- We need a holder for a helium pipe where it crosses the edge of a cold head's end plate, close to the hose connection.
- The pipe is 12 mm in diameter, straight here, and lies directly on a flat of the plate, so its axis is 6 mm above that flat.
- The flat measures 51 mm across the pipe and 25 mm along it. It has two M3 tapped holes, one each side of the pipe, 14 mm from its axis and 10 mm from the plate's outer face.
- Allow for a tug on the hose that pulls the pipe straight off the flat with 100 N.
- It works in room air at 4 to 40 °C. Looks don't matter.
- The pipe is already brazed up at both ends when it is fitted, so the holder cannot be threaded on from an end.
- Yearly need: 300.

Because the pipe's ends are closed off by other parts, the holder has to go on from the side. A strip folded over the pipe does that, with a foot each side for a screw. It is laser-cut from 1 mm 304 sheet and bent.

The loop is 12 mm wide and 12 mm high inside, so the pipe is held against the flat without play. The strip is 10 mm wide and 36 mm long overall, well inside the 51 by 25 mm flat.

Each foot has a 3.4 mm hole, 14 mm from the middle. The bends have a 1 mm inside radius and end 8 mm out, so a 5.5 mm screw head sits on flat metal with about 3 mm to spare.

A 100 N tug puts 50 N on each leg, 4.75 mm from the edge of the screw head. That bends the foot to about 50 × 4.75 / (10 × 1² / 6) = 140 MPa, against a yield of 205. At half the thickness the stress would be four times as high, and the foot would fold.

CAD program (FreeCAD, mm):

```python
"""Pipe saddle."""

import FreeCAD as App
import Part
from FreeCAD import Vector
from math import cos, radians, sin


def polar(r, *angles):
    return [(r * cos(radians(a)), r * sin(radians(a))) for a in angles]


CLEAR = {3: 3.4, 4: 4.5, 5: 5.5, 6: 6.6, 8: 9, 12: 13}
pipe_d = 12
saddle_w = 10
saddle_t = 1
saddle_l = 36
saddle_span = 14


def through(shape, d, places):
    for x, y in places:
        shape = shape.cut(Part.makeCylinder(d / 2, 3 * saddle_t, Vector(x, y, -saddle_t)))
    return shape


def point(x, z):
    return Vector(x, -saddle_w / 2, z)


def line(a, b):
    return Part.LineSegment(point(*a), point(*b)).toShape()


def arc(a, b, c):
    return Part.Arc(point(*a), point(*b), point(*c)).toShape()


r, t = pipe_d / 2, saddle_t
end = saddle_l / 2
bend_x, bend_z = r + 2 * t, 2 * t  # common centre of the inner and outer bends
c45 = cos(radians(45))
inner_x, inner_z = bend_x - 2 * t * c45, bend_z - 2 * t * c45
outer_x, outer_z = bend_x - t * c45, bend_z - t * c45

profile = Part.Wire([
    # Underside, from left to right
    line((-end, 0), (-bend_x, 0)),
    arc((-bend_x, 0), (-inner_x, inner_z), (-r, bend_z)),
    line((-r, bend_z), (-r, r)),
    arc((-r, r), (0, 2 * r), (r, r)),
    line((r, r), (r, bend_z)),
    arc((r, bend_z), (inner_x, inner_z), (bend_x, 0)),
    line((bend_x, 0), (end, 0)),
    line((end, 0), (end, t)),
    # Top side, from right to left
    line((end, t), (bend_x, t)),
    arc((bend_x, t), (outer_x, outer_z), (r + t, bend_z)),
    line((r + t, bend_z), (r + t, r)),
    arc((r + t, r), (0, 2 * r + t), (-r - t, r)),
    line((-r - t, r), (-r - t, bend_z)),
    arc((-r - t, bend_z), (-outer_x, outer_z), (-bend_x, t)),
    line((-bend_x, t), (-end, t)),
    line((-end, t), (-end, 0)),
])

saddle = Part.Face(profile).extrude(Vector(0, saddle_w, 0))
result = through(saddle, CLEAR[3], polar(saddle_span, 0, 180))
Part.show(result)
```
